Each toy dog has two eyes that roll together on a hidden crosswise yoke. Design the eyeball, 400,000 a year, preferably one piece for left and right.

From the eyeball's centre:
- The face's socket is a ball 13.5 mm across. The head's bridge cuts it off flat 3.95 mm toward the nose.
- The lids leave a round opening of 10.6 mm, pointing 25° outward from the eye's middle direction.
- The yoke passes through the centre and has a flat seat 1.7 mm in front of it. From the seat rises an acetal peg, 2.6 mm along the yoke, 1.8 mm across it and 3 mm long.
- The eye rolls 15° up and down.

No edge of the eyeball may show, and a child must not be able to pull it out. It is put on its peg before the yoke goes into the face from behind.

Only the front can ever be seen, so the eyeball is a half ball, hollow, with a 1.2 mm wall. At 13 mm across it leaves 0.25 mm all round in the socket, and the 10.6 mm opening holds it in.

The lid's edge lies asin(5.3/6.75) = 52° from the opening's axis. That axis is at most 30° from the eye's own when it has rolled 15°. The sum is 82°, short of the half ball's edge at 90°.

Toward the bridge the ball is cut nearly flat, 3.7 mm from its centre. The outward-facing lids cover that cut. The form is symmetrical top to bottom, so turning it half round on its peg makes the other eye.

It is injection moulded in ABS, which gives a smooth, glossy surface. Acetal cannot be relied on to take cement, so the eye is pressed on: a 5 mm boss inside has a rectangular hole 0.06 mm tighter than the peg. The hole also keeps the eye from twisting.

The model, in OpenSCAD:

```openscad
// Eyeball. A cup, cut away on its -x side toward the bridge. It is pressed on its peg, and the face keeps it there.

$fn = 96;
eps = 0.01;

RIB = 1.2;
DRAFT = 0.7;
TIGHT = 0.06;
EYE_X = 7.5;
EYE_D = 13;
EYE_FLAT = 3.8;
EYE_PEG = [2.6, 1.8, 3];
YOKE_D = 3;

EYE_CUT = atan(0.05);  // lean of the cut from vertical


// A round boss along z: d across at start, growing with the draft toward end.
module post(d, start, end, draft = DRAFT) {
    h = end - start;
    translate([0, 0, start])
        cylinder(h = h, r1 = d / 2, r2 = d / 2 + h * tan(draft));
}

// The half ball, hollowed to a wall of RIB.
module cup() {
    rotate_extrude()
        intersection() {
            difference() {
                circle(d = EYE_D);
                circle(r = EYE_D / 2 - RIB);
            }
            square(EYE_D);
        }
}

difference() {
    union() {
        cup();
        post(5, YOKE_D / 2 + 0.2, EYE_D / 2 - RIB + 0.3);
    }

    // flat toward the bridge
    translate([EYE_FLAT - EYE_X, 0, 0])
        rotate([0, EYE_CUT, 0])
            translate([-EYE_D, -EYE_D, -EYE_D])
                cube([EYE_D, 2 * EYE_D, 2 * EYE_D]);

    // socket for the peg
    translate([-(EYE_PEG[0] - TIGHT) / 2, -(EYE_PEG[1] - TIGHT) / 2, YOKE_D / 2 + 0.2 - eps])
        cube([EYE_PEG[0] - TIGHT, EYE_PEG[1] - TIGHT, EYE_PEG[2] + 0.2 + eps]);
}
```
